Half of a toy bead launcher's gear and pump case, 100,000 a year; in mm from the head's pivot, x forward, y left of the split, z up, it closes with 2.3 screws at (−36, 32.6), (−37.3, −4.3), (35.5, 8.5) and locates on head bosses at (−39, 7.5) and (27, −1). At z = 19.5 lie an 18 mm cylinder from x = −16 to 12.5, an 11.8 mm breech from x = 26.5 and, entering last from behind, a spring guide with an 8.4 boss and 12 × 5 lugs that bears 11.2 N. A motor, 24.2 round and 18.3 over flats, sits at (8.9, −4.8) with its face at y = −5.2; 2 mm gear pins end at y = 12.6 on (−24, 4) and (−11.4, 4), and at y = −5.4 on (−2.6, −4.8); a slider travels 9.5 between y = 7.6 and 10.1, returned by a 4.2 mm spring at y = 12.6, z = 10.5. The head's left shell closes over this half last: its post, ending at y = 27.6, keeps the motor in, and its fin, ending at y = 14.9, the return spring.

Pins, pump and motor must keep their distances, so one ABS moulding, 1.5 mm thick and drawn sideways, locates them all. Ribs with half-round cuts hold the cylinder and breech. Posts carry the pin ends in 2.05 mm seats, whose mouths widen at 45° so that the case finds three pins as it closes.

The motor's pocket opens outward. The motor can then go in after the case is shut, with its flats keeping it from turning. The return spring also enters late, through a window in the side wall, so it need not be held during closing. Two ribs guide it and a third is its seat.

At the back the wall has half of a bayonet port for the spring guide, and its inner face takes the spring's load. Further ribs limit the end play of two gears, and openings in the floor drain water from the beads.

The part in FreeCAD (millimetres):

```python
"""Launcher left."""

import math
import FreeCAD as App
import Part
from FreeCAD import Vector

CASE_WALL = 1.5
RIB_DRAFT = 0.6
SHUT_DRAFT = 3.2
SMALL_PILOT = 1.8
PIN_SEAT = 2.05
MODULE = 0.5
PINION_TEETH = 10
WHEEL_TEETH = 36
STAGE = MODULE * (PINION_TEETH + WHEEL_TEETH) / 2
BORE_Z = 19.5
HEAD_SCREWS = [(-29.8, 46.8, 12), (-39, 7.5, 16.7), (22, 46, 0), (27, -1, 16.7), (111.5, 9.3, 0), (68, 10.2, 0)]
LAST_MODULE = 0.6
LAST_TEETH = 32
IDLER_TEETH = 40
SECTOR_STOP_Y, IDLER_STOP_Y = 2.6, -3.1  # tips of the ribs that stop these two gears on the left
SECTOR_AT, TRAIN_ANGLES = (-24, 4), (0, -45, 0)
TRAIN_CENTRES = (LAST_MODULE * (PINION_TEETH + LAST_TEETH) / 2, MODULE * (PINION_TEETH + IDLER_TEETH) / 2, STAGE)
LAUNCHER_LEFT = 16.5
LAUNCHER_MOTOR_Y = -5.2
LAUNCHER = [(-50.6, 2), (-50.6, 26.5), (-48.6, 30), (-42, 30), (-39.5, 37), (-32.5, 37), (-30, 30), (16, 30), (19, 28), (40.5, 28), (41, 7), (33.5, -4.5), (23.3, -11), (18.1, -16.7), (-9, -16.7), (-25, -9), (-40.5, -9), (-43.5, 0)]
LAUNCHER_SCREWS = [(-36, 32.6), (-37.3, -4.3), (35.5, 8.5)]
SCREW_WEBS = [[(-41, 31.4), (-31, 31.4), (-31, 37), (-41, 37)], [(-36, -4.3), (-35.6, -9), (-41, -9), (-43, -3.3), (-37.3, -3)], [(34.6, 8.5), (36.5, 11.5), (41, 11.5), (41, 3), (37.5, 3), (34.8, 5)]]  # they tie the screws' bosses into the case's corners
CYLINDER_D = 18
CYLINDER_X = (-16, 11.5)
HEAD_FLANGE = 1
SPRING_SEAT = -47.5
THROAT_X = 32.6
BREECH_X = 26.5
BREECH_D = 11.8
TAPPET_STROKE = 9.5
FORK_X = (22.2, 26.4)
FINGER_Y = (1, 3)
FINGER_T = 2
GUIDE_BOSS = 8.4
GUIDE_LUGS = (5, 12)
RETURN_SPRING = (-14.5, 8.5, 12.6, 10.5)  # from x, to x, y, z
LAUNCHER_PIN_Y = -19.4
LAUNCHER_PINS = (32, 14)
PAWL_OFFSET = (7.5, 6.5)
PAWL_Y = -16.55
UP = Vector(0, 0, 1)
LEFT = Vector(0, 1, 0)
AHEAD = Vector(1, 0, 0)


def polar(radius, angle, about=(0, 0)):
    return about[0] + radius * math.cos(math.radians(angle)), about[1] + radius * math.sin(math.radians(angle))


def corners(u0, u1, v0, v1):
    return [(u0, v0), (u1, v0), (u1, v1), (u0, v1)]


def mirrored(shape):
    return shape.mirror(Vector(0, 0, 0), LEFT)


def pair(*shapes):
    return [*shapes, *(mirrored(shape) for shape in shapes)]


def inset(points, by):
    ring = [Vector(u, v, 0) for u, v in points]
    hand = math.copysign(1, sum(a.cross(b).z for a, b in zip(ring, ring[1:] + ring[:1])))
    inward = [Vector(a.y - b.y, b.x - a.x, 0).normalize() * hand for a, b in zip(ring, ring[1:] + ring[:1])]
    return [p + (inward[k - 1] + inward[k]) * (by / (1 + inward[k - 1].dot(inward[k]))) for k, p in enumerate(ring)]


def prism(y, points, depth, angle=0.0, wall=0.0):
    """A side view (x, z), moved in by wall, built from y toward the right and narrowing by the draft angle.

    A negative depth builds it toward the left.
    """
    narrowing = abs(depth) * math.tan(math.radians(angle))
    start = [Vector(p.x, y, p.y) for p in inset(points, wall)]
    end = [Vector(p.x, y - depth, p.y) for p in inset(points, wall + narrowing)]
    faces = [Part.Face(Part.makePolygon(ring + ring[:1])) for ring in (start, end)]
    for k in range(len(start)):
        faces.append(Part.Face(Part.makePolygon([start[k - 1], start[k], end[k], end[k - 1], start[k - 1]])))
    return Part.Solid(Part.Shell(faces))


def peg(at, toward, d, length, angle=0.0):
    """A round boss or core pin, d across at its start and narrowing by the draft angle."""
    if angle:
        return Part.makeCone(d / 2, d / 2 - length * math.tan(math.radians(angle)), length, Vector(*at), toward)
    return Part.makeCylinder(d / 2, length, Vector(*at), toward)


def pilot(at, toward, d, depth):
    """The cored hole for a thread-forming screw, d across where the screw grips."""
    return peg(at, toward, d + 0.08, depth, RIB_DRAFT)


def block(x0, x1, y0, y1, z0, z1):
    return Part.makeBox(x1 - x0, y1 - y0, z1 - z0, Vector(x0, y0, z0))


def screw_post(x, z, meet, reach=40):
    """The left half's boss; its tip centres in the tube."""
    return peg((x, meet - 1.2, z), LEFT, 4.4, reach - meet, -RIB_DRAFT)


def screw_pilot(x, z, meet, depth):
    return pilot((x, meet - 1.3, z), LEFT, SMALL_PILOT, depth)


def launcher_axes():
    """Sector, second gear, ratchet gear and motor, in the side view."""
    axes = [SECTOR_AT]
    for centres, angle in zip(TRAIN_CENTRES, TRAIN_ANGLES):
        axes.append(polar(centres, angle, axes[-1]))
    return axes


PAWL_AT = (launcher_axes()[2][0] + PAWL_OFFSET[0], launcher_axes()[2][1] + PAWL_OFFSET[1])
THROUGH_BOSSES = [(x, z) for x, z, meet in HEAD_SCREWS if meet > LAUNCHER_LEFT]


def launcher_form(depth, wall):
    form = prism(0, LAUNCHER, depth - wall, RIB_DRAFT, wall)
    return form.makeFillet(CASE_WALL - wall / 2, [edge for edge in form.Edges if edge.CenterOfMass.y < -0.01])


def launcher_ways():
    """The seats of the breech, the opening into which the hopper dips, the bayonet's port and two drains."""
    back, (lug_w, lug_l) = LAUNCHER[0][0] - 1, GUIDE_LUGS
    port = [peg((back, 0, BORE_Z), AHEAD, GUIDE_BOSS + 0.3, 3), *pair(prism(0, corners(back, back + 3, BORE_Z - lug_w / 2, BORE_Z + lug_w / 2), lug_l / 2 + 0.3, SHUT_DRAFT, -0.55))]
    drains = [block(-8.5, -5.5, -2, 2, -18, -14), block(27, 30, -2, 2, -10, -4.8)]
    return [peg((BREECH_X, 0, BORE_Z), AHEAD, BREECH_D + 0.1, 18), peg((THROAT_X, 0, 22), UP, 13.2, 8), *pair(prism(0, corners(19.2, 39.25, 25, 32), 21, SHUT_DRAFT)), *port, *drains]


def pump_room():
    return peg((CYLINDER_X[0], 0, BORE_Z), AHEAD, CYLINDER_D + 0.1, CYLINDER_X[1] + HEAD_FLANGE - CYLINDER_X[0])


def launcher_half(depth, saddle_foot):
    """Tray, cylinder saddles and stops, and piston rail, alike in both halves."""
    rib = lambda x0, x1, z0, z1, tip: prism(-tip, corners(x0, x1, z0, z1), depth - CASE_WALL + 0.3 - tip, -RIB_DRAFT)
    pump_end = CYLINDER_X[1] + HEAD_FLANGE
    half = launcher_form(depth, 0).cut(launcher_form(depth, CASE_WALL))
    half = half.fuse([rib(-13, -11.7, saddle_foot, 29, 0), rib(10.3, 11.6, 9.3, 29, 0), rib(SPRING_SEAT + 1, CYLINDER_X[0] - 2, BORE_Z - 0.7, BORE_Z + 0.7, 6),
                      rib(CYLINDER_X[0] - 1.4, CYLINDER_X[0] - 0.1, BORE_Z + 8.2, 29, 0), rib(pump_end + 0.1, pump_end + 1.5, BORE_Z + 6.3, 29, 0),
                      rib(BREECH_X + 0.3, BREECH_X + 1.5, 11.5, BORE_Z + 3, 0)]).removeSplitter()
    half = half.fuse([prism(0, web, depth, -RIB_DRAFT).common(launcher_form(depth, CASE_WALL / 2)) for web in SCREW_WEBS]).removeSplitter()
    return half.cut([pump_room(), *launcher_ways()]).removeSplitter()


def motor_cup(grow, start, length, angle):
    """The outline of a 280 motor: 24.2 round, 18.3 over the flats."""
    x, z = launcher_axes()[3]
    flat = 18.3 / 2 + grow
    barrel = peg((x, start, z), LEFT, 24.2 + 2 * grow, length, angle)
    return barrel.common(prism(start, corners(x - 15, x + 15, z - flat, z + flat), -length, angle))


def motor_pocket():
    return motor_cup(0.02, LAUNCHER_MOTOR_Y, 25, -RIB_DRAFT)


def launcher_windows():
    """The return spring goes in by the one when the case is shut; the tappet's finger runs in the other."""
    x0, x1, y, z = RETURN_SPRING
    return [block(x0, x1 + 0.3, LAUNCHER_LEFT - CASE_WALL - 0.3, LAUNCHER_LEFT + 1, z - 2.15, z + 2.15), block(FORK_X[1] - TAPPET_STROKE - FINGER_T - 0.4, 21, -1, FINGER_Y[1] + 0.5, 26, 31)]


sector, second, first, motor = launcher_axes()
floor = LAUNCHER_LEFT - CASE_WALL
post = lambda at, d, tip: peg((at[0], tip, at[1]), LEFT, d, floor + 0.3 - tip, -RIB_DRAFT)
rib = lambda x0, x1, z0, z1, tip: prism(floor + 0.3, corners(x0, x1, z0, z1), floor + 0.3 - tip, RIB_DRAFT)
pin_seat = lambda at, mouth, pin: [peg((at[0], mouth - 0.01, at[1]), LEFT, PIN_SEAT + 0.8, 0.5, 45), peg((at[0], mouth, at[1]), LEFT, PIN_SEAT, LAUNCHER_PIN_Y + pin + 0.2 - mouth)]
x0, x1, _, spring_z = RETURN_SPRING  # two ribs guide the return spring, and a third is its seat
channel = [*(rib(x0 - 1, x1 + 2.5, z - 0.55, z + 0.55, 10.3) for z in (spring_z - 2.8, spring_z + 2.8)), rib(x0 - 1.5, x0, spring_z - 3.35, spring_z + 3.35, 10.3)]
keeper = peg((PAWL_AT[0] + 1.4, PAWL_Y + 1.25, PAWL_AT[1] + 1.2), LEFT, 2.6, LAUNCHER_MOTOR_Y - PAWL_Y - 1.8, -RIB_DRAFT)  # keeps the pawl on its post
stops = [rib(x + start, x + start + 2, z - 0.75, z + 0.75, tip) for (x, z), start, tip in ((sector, 1.5, SECTOR_STOP_Y), (second, 1.7, IDLER_STOP_Y))]  # the sector's lies in the slot of the tappet's fin

half = mirrored(launcher_half(LAUNCHER_LEFT, 9.3))
cup = motor_cup(1.2, LAUNCHER_MOTOR_Y - 1.4, LAUNCHER_LEFT - LAUNCHER_MOTOR_Y + 1.4, -RIB_DRAFT)
cup = cup.common(mirrored(launcher_form(LAUNCHER_LEFT, 0)).fuse(launcher_form(10, CASE_WALL + 0.1)).removeSplitter())
half = half.fuse([cup, peg((first[0], LAUNCHER_MOTOR_Y - 1.4, first[1]), LEFT, 4.2, floor - LAUNCHER_MOTOR_Y + 1.7, -RIB_DRAFT),
                  post(sector, 4.2, 7.8), post(second, 4.2, 2.8), *stops,
                  rib(-13.15, -11.55, 5.3, 10, 6.5), rib(-12.5, -9.7, 5.3, 7.6, 10.3), rib(10.15, 11.75, 5.3, 10, 6.5), *channel, keeper,
                  *[screw_post(x, z, 0, LAUNCHER_LEFT + 0.5) for x, z in LAUNCHER_SCREWS]]).removeSplitter()
half = half.cut([motor_pocket(), peg((motor[0], -8, motor[1]), LEFT, 8.1, 4), block(-14, 13, 0, 10.25, 6.85, 14.45), block(x0 + 0.5, -11, 10, floor, spring_z - 2.3, spring_z + 2.3), *launcher_windows(),
                 *pin_seat(sector, 7.8, LAUNCHER_PINS[0]), *pin_seat(second, 2.8, LAUNCHER_PINS[0]), *pin_seat(first, LAUNCHER_MOTOR_Y - 1.4, LAUNCHER_PINS[1]),
                 *[peg((x, 12, z), LEFT, 7.3, 6) for x, z in THROUGH_BOSSES],
                 *[screw_pilot(x, z, 0, 16) for x, z in LAUNCHER_SCREWS]]).removeSplitter()

result = half
Part.show(result)
```
